Two live charging strips must be held in a robot's rear panel, which is 3 mm aluminium. Each strip is brass, 85 × 12 with round ends and 12 deep, lying level. They carry 43.2 V and 5 A, and stand 4 proud of the panel.

Datum: the point midway between them; strips at ±12 in height. The panel has a round-ended opening for each, 88.6 × 15.6. It offers M3 studs at x ±50, height 0, and one M3 screw from outside at x 0, height +25.

From behind, each strip takes M4 screws at x ±34 and a cable lug at its middle, which needs good metal contact for years.

Behind the panel there is room from x −60 to +66 and from height −22.5 to +33, about 30 deep. A dock presses on the strips daily. 400 a year, dry, 5 to 35 °C.

One block behind the panel holds both strips, so their spacing can't shift. I mill it from acetal, which insulates and cuts cleanly; at 400 a year a mould would hardly pay.

The body is 112 × 52 × 8, set 4 mm high to reach the upper screw while staying clear of whatever lies below. Two collars, 1.5 mm thick, rise 3 mm through the openings, level with the panel's face. They keep brass and aluminium apart all round.

The pockets leave a floor of 3 mm. With a 12 mm strip that gives 3 + 12 − 8 − 3 = 4 mm proud. They are 0.2 larger than the strips, and their round ends suit the cutter.

Plastic creeps under a tight screw, and a lug clamped through it would work loose and heat up. So each floor has a window of 54 × 9, where the lug bears on the brass itself. The holding screws at ±34 do clamp the floor, but carry no current.

The model, in FreeCAD:

```python
"""Insulator. Acetal; its two collars reach through the rear panel.

The origin lies midway between the strips, on the block's back; y is height, and z points out through the panel.
STRIP_Z and INSULATOR_SCREW_Z are heights above the floor; only their difference counts here.
"""

import FreeCAD as App
import Part
from FreeCAD import Vector

COVER_T = 3
STRIP_L = 85
STRIP_W = 12
STRIP_T = 12
STRIP_PROUD = 4
STRIP_Z = 121
STRIP_PITCH = 24
STRIP_SCREW_PITCH = 68
STRIP_PLAY = 0.2
LUG_WINDOW = (54, 9)  # a cable lug bears on the strip itself, not on plastic
INSULATOR_W, INSULATOR_H, INSULATOR_RISE, INSULATOR_T, COLLAR_WALL = 112, 52, 4, 8, 1.5
INSULATOR_STUD_X, INSULATOR_SCREW_Z = 50, 146
CLEAR = {3: 3.4, 4: 4.5, 6: 6.6, 8: 9, 10: 10.5}
STRIP_SEAT = INSULATOR_T + COVER_T + STRIP_PROUD - STRIP_T


def slots(length, width, z, height):
    """One upright slot-shaped solid per strip, from z up."""
    r = width / 2
    x = length / 2 - r
    solids = []
    for y in (-STRIP_PITCH / 2, STRIP_PITCH / 2):
        wire = Part.Wire([
            Part.LineSegment(Vector(-x, y - r, z), Vector(x, y - r, z)).toShape(),
            Part.Arc(Vector(x, y - r, z), Vector(x + r, y, z), Vector(x, y + r, z)).toShape(),
            Part.LineSegment(Vector(x, y + r, z), Vector(-x, y + r, z)).toShape(),
            Part.Arc(Vector(-x, y + r, z), Vector(-x - r, y, z), Vector(-x, y - r, z)).toShape(),
        ])
        solids.append(Part.Face(wire).extrude(Vector(0, 0, height)))
    return solids


def hole(radius, x, y):
    return Part.makeCylinder(radius, INSULATOR_T + 2, Vector(x, y, -1))


block = Part.makeBox(INSULATOR_W, INSULATOR_H, INSULATOR_T,
                     Vector(-INSULATOR_W / 2, INSULATOR_RISE - INSULATOR_H / 2, 0))
collars = slots(STRIP_L + 2 * COLLAR_WALL + STRIP_PLAY, STRIP_W + 2 * COLLAR_WALL + STRIP_PLAY,
                INSULATOR_T, COVER_T)
block = block.multiFuse(collars).removeSplitter()

for pocket in slots(STRIP_L + STRIP_PLAY, STRIP_W + STRIP_PLAY, STRIP_SEAT, STRIP_T):
    block = block.cut(pocket)
for window in slots(*LUG_WINDOW, 0, STRIP_SEAT):
    block = block.cut(window)

holes = [hole(CLEAR[4] / 2, x, y)
         for x in (-STRIP_SCREW_PITCH / 2, STRIP_SCREW_PITCH / 2)
         for y in (-STRIP_PITCH / 2, STRIP_PITCH / 2)]
holes += [hole(CLEAR[3] / 2, x, 0) for x in (-INSULATOR_STUD_X, INSULATOR_STUD_X)]
holes.append(hole(1.5, 0, INSULATOR_SCREW_Z - STRIP_Z))  # M3
for h in holes:
    block = block.cut(h)

result = block.removeSplitter()
Part.show(result)
```
